A pool cleaner's track wheels are turned from inside by a small gear on each end of a cross shaft. Design that gear. Distances run outward from the point where the shaft's flats begin.

- Shaft end: stainless, Ø9 with two flats 7 mm across, 16 mm long, tapped M4 in its end. Its last 2 mm taper to Ø7.4.
- Wheel: an internal HDPE ring gear, 48 teeth, module 2.25, 20°, profile shifted outward by 0.4 module, centre distance 40.5 mm, teeth from 1.5 to 23.5 mm. Its tooth gaps widen by 0.6° toward the shaft's bearing. A web closes the far end.
- Ratio: four to one, slower.
- Torque: normally half of 1.5 N m; at worst the full 2.4 N m peak, when one track carries everything. It reverses.
- Surroundings: chlorinated water with grit, no lubricant.
- It must come off for service from the outer end.
- 40,000 a year.

The ratio gives 12 teeth, with the profile shifted outward by 0.4 module so that their roots are not undercut. The worst torque means 2.4 / 0.0135 = 178 N on the teeth, about 16 MPa at the root over 17 mm of width. Acetal carries that and runs wet against HDPE without grease.

The flats are the tighter point. The bore leads in with draft and fits closely over its last 8 mm. The shaft's taper leaves about 7 mm of that to carry the load, so the edge pressure is 3 × 2400 / (2 × 7 × 8) = 64 MPa. That is about acetal's yield, but comes only at a stall.

A solid gear this thick would shrink unevenly and spoil the teeth. I core it between hub and rim, leaving four ribs and a 2.5 mm floor. It is injection moulded with its thick end toward the bearing, so its draft matches the ring's. An M4 screw through the closed outer end holds it.

CAD program (FreeCAD, mm):

```python
"""Drive pinion."""

import math
import FreeCAD as App
import Part
from FreeCAD import Vector

DRAFT = 0.6  # least draft of the mouldings
WALL = 2.5
RING_M = 2.25
PINION_TEETH = 12
RING_SHIFT = 0.4
PINION_W = 16


def polar(centre, reach, angle):
    return (centre[0] + reach * math.cos(math.radians(angle)), centre[1] + reach * math.sin(math.radians(angle)))


SHAFT_END_D = 9
SHAFT_FLAT = 3.5


def tan(angle):
    return math.tan(math.radians(angle))


def peg(d, z0, z1):
    """A round boss or pocket: d across at z0, narrowing toward z1."""
    h = abs(z1 - z0)
    return Part.makeCone(d / 2, d / 2 - h * tan(DRAFT), h, Vector(0, 0, z0), Vector(0, 0, z1 - z0))


def pad(x, y, z):
    """A rectangular outline about the axis, reaching x and y each way."""
    return Part.makePolygon([Vector(-x, -y, z), Vector(x, -y, z), Vector(x, y, z), Vector(-x, y, z), Vector(-x, -y, z)])


def slab(size, z0, z1):
    """A rib about the axis: its sizes hold at z0, and it narrows toward z1."""
    x, y, e = size[0] / 2, size[1] / 2, abs(z1 - z0) * tan(DRAFT)
    return Part.makeLoft([pad(x, y, z0), pad(x - e, y - e, z1)], True, True)


def double_d(d, across_flats, z=0):
    """A round with two flats, which face along x."""
    r, x = d / 2, across_flats / 2
    y = math.sqrt(r**2 - x**2)
    return Part.Wire([
        Part.LineSegment(Vector(x, -y, z), Vector(x, y, z)).toShape(),
        Part.Arc(Vector(x, y, z), Vector(0, r, z), Vector(-x, y, z)).toShape(),
        Part.LineSegment(Vector(-x, y, z), Vector(-x, -y, z)).toShape(),
        Part.Arc(Vector(-x, -y, z), Vector(0, -r, z), Vector(x, -y, z)).toShape(),
    ])


def seat(d, across_flats, mouth, end, land=6):
    """A bore for a shaft: it leads in with draft from its mouth, and fits over its last land."""
    knee = end + math.copysign(land, mouth - end)
    grow = 2 * abs(mouth - knee) * tan(DRAFT)
    fit = double_d(d, across_flats, knee)
    lead = Part.makeLoft([double_d(d + grow, across_flats + grow, mouth), fit], True, True)
    return Part.Face(fit).extrude(Vector(0, 0, end - knee)), lead


def gear(module, teeth, z=0, thin=0.0, shift=0.0, tip=None, root=None):
    """An involute outline at height z, 20 degrees, a tooth on +x; each flank stands back by thin."""
    pitch, angle = module * teeth / 2, math.radians(20)
    base, tip, root = pitch * math.cos(angle), (tip or pitch + module) - thin, (root or pitch - 1.25 * module) - thin

    def involute(a):
        return math.tan(a) - a

    def half(r):
        return math.degrees(module * (math.pi / 4 + shift * math.tan(angle)) / pitch - thin / base
                            + involute(angle) - involute(math.acos(min(base / r, 1))))

    def spline(points):
        curve = Part.BSplineCurve()
        curve.interpolate(points)
        return curve.toShape()

    radii, step, edges = [root + (tip - root) * k / 4 for k in range(5)], 360 / teeth, []
    for a in (step * k for k in range(teeth)):
        def at(r, b):
            return Vector(*polar((0, 0), r, a + b), z)

        edges += [
            spline([at(r, -half(r)) for r in radii]),
            Part.LineSegment(at(tip, -half(tip)), at(tip, half(tip))).toShape(),
            spline([at(r, half(r)) for r in reversed(radii)]),
            Part.LineSegment(at(root, half(root)), at(root, step - half(root))).toShape(),
        ]
    return Part.Wire(edges)


def pinion_teeth():
    length = PINION_W + WALL
    return Part.makeLoft([gear(RING_M, PINION_TEETH, z, 0.08 + z * tan(DRAFT), RING_SHIFT, tip=16.2, root=11.6)
                          for z in (0, length)], True, True)


pinion = pinion_teeth()
for bore in seat(SHAFT_END_D + 0.1, 2 * SHAFT_FLAT + 0.06, 0, PINION_W, PINION_W / 2):
    pinion = pinion.cut(bore)
pinion = pinion.cut(Part.makeCylinder(4.5 / 2, PINION_W + WALL))

# cored between hub and teeth, but for four ribs
core = peg(19.6, PINION_W + WALL, WALL).cut(peg(14.2, WALL, PINION_W + WALL))
for size in ((22, 2.2), (2.2, 22)):
    core = core.cut(slab(size, WALL, PINION_W + WALL))
core.rotate(Vector(0, 0, 0), Vector(0, 0, 1), 45)
pinion = pinion.cut(core)

result = pinion
Part.show(result)
```
